- Closes the back of a door handle's rod drive: holds two rods on their pinion, carries the pinion's rear end and stops its quarter turn.
- Datum: pinion axis, at the ends of two carrying sleeves; depths into the cabinet.
- Sleeves: at 21 mm above and below, 10.1 mm in diameter at their ends, with 6.6 mm spigots. M4 screws with 8 mm heads pass through them.
- Rods: outer faces 12.04 mm from the centre line, rear edges 1.7 deep, 14 mm on edge. The teeth push them outwards. Their ends travel to 28 mm above and below; one steps outwards from 23 mm below when drawn up.
- Pinion hub: radius 7 mm, passing right through. Two opposite lugs, 3.4 mm wide and 10.5 mm in radius, stand at 45 degrees when locked and swing 90 degrees through the upright.
- A round cup, radius 13 mm, ends 2 deep at 60 mm below.
- Stop torque 7.6 N m; 50,000 a year.

A folded channel of 1.2 mm DC01 sheet does all three jobs, and a progressive die makes it without machining. Zinc plating follows.

The channel is 24.5 mm wide inside, so each rod has 0.2 mm of play and the side walls take the spreading force. It is 50 mm long. The walls end 12 mm below the axis, which leaves the stepped rod free.

The floor has a 14.2 mm hole for the hub, with two arcs of 10.7 mm radius. Their ends stop the lugs. At 7.6 N m each lug presses with about 450 N on some 3.4 mm² of edge, or 130 MPa.

Two seats are sunk 2 mm to reach the sleeves, which also brings the screw heads forward. Below the walls, a flat tail up to 28.8 mm wide runs on behind the rods and the cup. Small reliefs part it from the bends so that the sheet doesn't tear.

The part in FreeCAD (millimetres):

```python
"""Gear case. Y points up and Z out of the cabinet; the pinion's axis is X = Y = 0, and the sleeves end at Z = -17.3."""

from math import cos, radians, tan
import FreeCAD as App
import Part
from FreeCAD import Vector

PLAY = 0.2
CASE_YS = (21, -21)
LOCK_Y = -60
TURN = 90
HUB_R = 7
LUG_R, LUG_W, LUG_CORNER, LUG_ANGLE = 10.5, 3.4, 0.6, 90 - TURN / 2  # the stops of the quarter turn
CASE_T, CASE_BEND_R, CASE_X, CASE_Z, CASE_RIM_Z = 1.21, 0.7, 12.25, -19.3, -7
CASE_TOP, CASE_BOTTOM, TAIL_W, RELIEF = 38, -12, 28.8, 1.3
SEAT_D = 10
SEAT_H = 2
RIVET_D = 6.6
CASE_BACK = CASE_Z - CASE_T
SEAT_HOLE = RIVET_D + 0.1
RELIEF_X, RELIEF_Y = CASE_X - 2 * CASE_BEND_R, CASE_BOTTOM - RELIEF
TAIL_SIDE = [(RELIEF_X, CASE_BOTTOM), (RELIEF_X, RELIEF_Y), (CASE_X, RELIEF_Y), (TAIL_W / 2, RELIEF_Y - 2.7), (TAIL_W / 2, LOCK_Y)]


def case_bore():
    """The bearing of the pinion's hub, with two arcs whose ends stop its lugs."""
    apex, reach = -LUG_W / 2 / cos(radians(LUG_ANGLE)), 2 * LUG_R
    top = apex + reach * tan(radians(LUG_ANGLE))
    corners = [Vector(0, apex, 0), Vector(reach, top, 0), Vector(-reach, top, 0)]
    wedge = Part.Face(Part.makePolygon([*corners, corners[0]])).extrude(Vector(0, 0, CASE_BACK))
    arc = wedge.common(Part.makeCylinder(LUG_R + PLAY, -CASE_BACK, Vector(0, 0, CASE_BACK)))
    arc = arc.makeFillet(LUG_CORNER, [e for e in arc.Edges if e.BoundBox.ZLength > 1])
    bore = Part.makeCylinder(HUB_R + PLAY / 2, -CASE_BACK, Vector(0, 0, CASE_BACK))
    return bore.multiFuse([arc, arc.rotated(Vector(0, 0, 0), Vector(0, 0, 1), 180)])


def channel_block(x, z, bend_r):
    """A block from z up to the rim, with its two long lower edges rounded."""
    block = Part.makeBox(2 * x, CASE_TOP - CASE_BOTTOM, CASE_RIM_Z - z, Vector(-x, CASE_BOTTOM, z))
    edges = [e for e in block.Edges if e.BoundBox.YLength > 1 and e.BoundBox.ZMax < z + 0.1]
    return block.makeFillet(bend_r, edges)


def seats(z):
    """The cones of the two seats, standing on z."""
    return [Part.makeCone(SEAT_D / 2 + SEAT_H, SEAT_D / 2, SEAT_H, Vector(0, y, z)) for y in CASE_YS]


# channel
case = channel_block(CASE_X + CASE_T, CASE_BACK, CASE_BEND_R + CASE_T).cut(
    channel_block(CASE_X, CASE_Z, CASE_BEND_R)
)

# tail, which backs the rods and the round cup
points = [Vector(x, y, CASE_BACK) for x, y in TAIL_SIDE[::-1] + [(-x, y) for x, y in TAIL_SIDE]]
sides = Part.makePolygon(points)
end = Part.Arc(points[-1], Vector(0, LOCK_Y - TAIL_W / 2, CASE_BACK), points[0]).toShape()
tail = Part.Face(Part.Wire([*sides.Edges, end])).extrude(Vector(0, 0, CASE_T))

case = case.multiFuse([tail, *seats(CASE_Z)]).cut(seats(CASE_BACK))

rivet_holes = [
    Part.makeCylinder(SEAT_HOLE / 2, -CASE_BACK, Vector(0, y, CASE_BACK)) for y in CASE_YS
]
case = case.cut(case_bore()).cut(rivet_holes)

result = case.removeSplitter()
Part.show(result)
```
